Each load wheel of a pallet vehicle turns on two ball bearings about a fixed pin. The pin is to be designed; 80 a year.

Measured along the axis from the wheel's middle:
- Two support plates, each 15 mm thick, have their inner faces at ±60 mm and bores of 25 mm, reamed in line.
- The bearings have 25 mm bores and sit at ±42.5 mm.
- A keeper plate, 8 mm thick, is bolted to the outer face of one support. Its straight edge passes 7.7 mm from the pin's axis and must stop the pin from turning and sliding.
- The pin goes in and out from the keeper's side. Beyond the other support there is 49 mm of room.

Worst load: 12 kN on the wheel, standing, during pallet transfer. Dry floor, occasional dust.

Each bearing passes 6 kN to a support whose middle lies 25 mm further out. That bends the pin with 150 N m, and a 25 mm round section carries it at 98 MPa. Plain C45 bright bar is strong enough without heat treatment.

The pin is ground to 24.96 mm, so it slides through both reamed bores and both bearings by hand. Chamfers of 1 mm lead it in.

It is 170 mm long: the supports and the gap take 150, 2 mm stand out at the far end, and 18 mm at the keeper's end. There a flat-bottomed slot, 5 mm deep and 8.4 mm wide, takes the keeper with 0.2 mm of play on each face. The 9.8 mm of full section beyond the slot holds the pin endways, and the flat stops it turning.

The slot lies outside the loaded span, so it doesn't weaken the pin where it bends.

The part in CadQuery (millimetres):

```python
"""Wheel pin, along z from its end at the keeper (z = 0). The wheel's middle lies at z = 93, and the slot faces +x."""

import cadquery as cq

CHEEK_T, CHEEK_GAP, AXLE_D, KEEPER_T, KEEPER_BITE = 15, 120, 25, 8, 5

AXLE_END = 10

pin = (
    cq.Workplane("XY")
    .circle(AXLE_D / 2 - 0.02)
    .extrude(AXLE_END + KEEPER_T + 2 * CHEEK_T + CHEEK_GAP + 2)
    .faces("<Z or >Z")
    .edges()
    .chamfer(1)
)

# keeper slot to DIN 15058
slot = (
    cq.Workplane("XY")
    .box(AXLE_D / 2 + KEEPER_BITE, 2 * AXLE_D, KEEPER_T + 0.4, centered=(False, True, False))
    .translate((AXLE_D / 2 - KEEPER_BITE, 0, AXLE_END - 0.2))
)

result = pin.cut(slot)
```
